This removable cover closes the lower left side of a compressor cabinet. Datum: the floor, and the middle of the cabinet's 600 mm depth.

- Posts: M5 threads 283 mm before and behind the middle, at heights of 62 and 423 mm.
- Front and rear panels wrap round the corners and end 270 mm from the middle. The cover lies on them.
- A deck rail's lower edge runs at 455 mm. Air must enter between it and the cover, but not a 12 mm finger.
- The base pan's rim stands 1.5 mm behind the cover, at heights of 40 to 73 mm.
- A guard mesh, 269 wide and 279 high with a plain rim of 12 mm at the sides and 7 mm at top and bottom, goes behind the cover, centred 120 mm before the middle at a height of 182 mm.
- Free space behind the upper edge: 50 mm.
- The machine hums at 48 Hz.
- It is taken off by hand for service. The shop's edge-finishing drum takes blanks up to 300 mm.
- 300 a year.

The upper edge is the weak place, since it spans 566 mm between screws with nothing behind it. A flat 1.5 mm strip of that length swings at about 11 Hz, with its second mode near 44 Hz, close to the hum. So the edge is folded in to a ledge 18 mm deep. The ledge stops 267 mm from the middle, which clears the wrapped corners by 3 mm, and small reliefs at its ends let the bend form cleanly.

The lower edge spans as far and stays flat. The pan's rim stands behind it, but the mesh fills the 1.5 mm between them only as far as 15 mm behind the middle. From there to the rear corner the bare edge would rattle on the pan, so a self-adhesive sponge strip, 2 mm thick, 10 wide and 250 long, goes on the cover's back there. The bare mesh would rattle too, since it touches the pan but nothing presses it there. So a self-adhesive felt tape, 0.5 mm thick, 10 wide and 250 long, goes along the mesh's lower edge, on the side toward the pan. Mesh and tape together are as thick as the strip, so both bear on the pan, and the cover's lower edge bows out by up to 0.5 mm. Strip and tape are stuck on after coating; the model below is the bare sheet.

The cover ends at 445 mm, leaving a 10 mm slot under the rail: air passes and a finger does not. It is 597 mm wide and starts 40 mm over the floor.

The vent is 245 × 255 mm, so the mesh's whole rim lies on sheet for spot welding. Screw holes of 6 mm give the M5 screws room to line up. Laser and brake make it without tools. The blank is too large for the drum, so its edges are brushed by hand before folding, then coated with the mesh in place.

The part in build123d (millimetres):

```python
"""Lower left panel."""

from build123d import *

DEPTH = 600
SKIRT_Z = 40  # lower edge of the panels
SKIN = 1.5
WRAP_ROUND, TOP_LIP = 30, 18  # flanges of the panels
SCREW_Y = 283
LOWER_SCREWS = (62, 423)
LOWER_TOP = 445  # upper edge of the lower side panels; the fan draws air into the lower bay by the slot above it
VENT_Y = -120
VENT_Z = 182
VENT_W = 245
VENT_H = 255
CLEAR = {3: 3.4, 4: 4.5, 5: 5.5, 6: 6.6, 8: 9, 10: 11}  # clearance holes, ISO 273 medium
LOWER_HOLES = [(j * SCREW_Y, z) for j in (-1, 1) for z in LOWER_SCREWS]


def flange(start, out, up, length, height, t):
    """A 90 degree bend and its leg. start: middle of the flat's edge, on the inside face; height: measured outside."""
    with BuildSketch(Plane(start, x_dir=out, z_dir=Vector(out).cross(Vector(up)))) as section:
        with BuildLine():
            RadiusArc((0, 0), (t, t), -t)
            Polyline((t, t), (t, height - t), (2 * t, height - t), (2 * t, t))
            RadiusArc((2 * t, t), (0, -t), 2 * t)
            Line((0, -t), (0, 0))
        make_face()
    extrude(section.sketch, amount=length / 2, both=True)


def disc(d, z0, z1, places=((0, 0),), plane=Plane.XY, mode=Mode.ADD):
    """Cylinders square to the plane, from z0 to z1."""
    with BuildSketch(plane.offset(z0)) as circles:
        with Locations(*places):
            Circle(d / 2)
    extrude(circles.sketch, amount=z1 - z0, dir=plane.z_dir, mode=mode)


def bore(d, z0, z1, places=((0, 0),), plane=Plane.XY):
    disc(d, z0, z1, places, plane, Mode.SUBTRACT)


def slab(u0, v0, u1, v1, z0, z1, r=0, plane=Plane.XY, mode=Mode.ADD):
    """A rectangle in the plane, with corners of radius r, from z0 to z1."""
    with BuildSketch(plane.offset(z0)) as outline:
        with Locations(((u0 + u1) / 2, (v0 + v1) / 2)):
            Rectangle(abs(u1 - u0), abs(v1 - v0))
        if r:
            fillet(outline.vertices(), r)
    extrude(outline.sketch, amount=z1 - z0, dir=plane.z_dir, mode=mode)


def pad(w, h, z0, z1, at=(0, 0), r=0, plane=Plane.XY, mode=Mode.ADD):
    slab(at[0] - w / 2, at[1] - h / 2, at[0] + w / 2, at[1] + h / 2, z0, z1, r, plane, mode)


def window(w, h, z0, z1, at=(0, 0), r=0, plane=Plane.XY):
    pad(w, h, z0, z1, at, r, plane, Mode.SUBTRACT)


def side_panel(z0, z1, holes):
    """A flat cover as seen from the right: its x is the cabinet's y, its y the height."""
    slab(SKIN - DEPTH / 2, z0, DEPTH / 2 - SKIN, z1, 0, SKIN, 1)
    bore(CLEAR[5] + 0.5, 0, SKIN, holes)


def lower_panel(inward):
    """Between the posts its upper edge is folded in to a ledge; inward is the sign of z."""
    reach, fold = DEPTH / 2 - WRAP_ROUND - 2 * SKIN, LOWER_TOP - 2 * SKIN
    side_panel(SKIRT_Z, LOWER_TOP, LOWER_HOLES)
    slab(-reach, fold, reach, LOWER_TOP, 0, SKIN, mode=Mode.SUBTRACT)
    for way in (-1, 1):
        slab(way * reach, fold - SKIN, way * (reach + SKIN), LOWER_TOP, 0, SKIN, mode=Mode.SUBTRACT)  # bend relief
    flange((0, fold, SKIN if inward > 0 else 0), (0, 1, 0), (0, 0, inward), 2 * reach, TOP_LIP, SKIN)
    window(VENT_W, VENT_H, 0, SKIN, (VENT_Y, VENT_Z), 3)


with BuildPart() as panel:
    lower_panel(1)  # the bare sheet; sponge strip and felt tape are stuck on after coating

result = panel.part
```
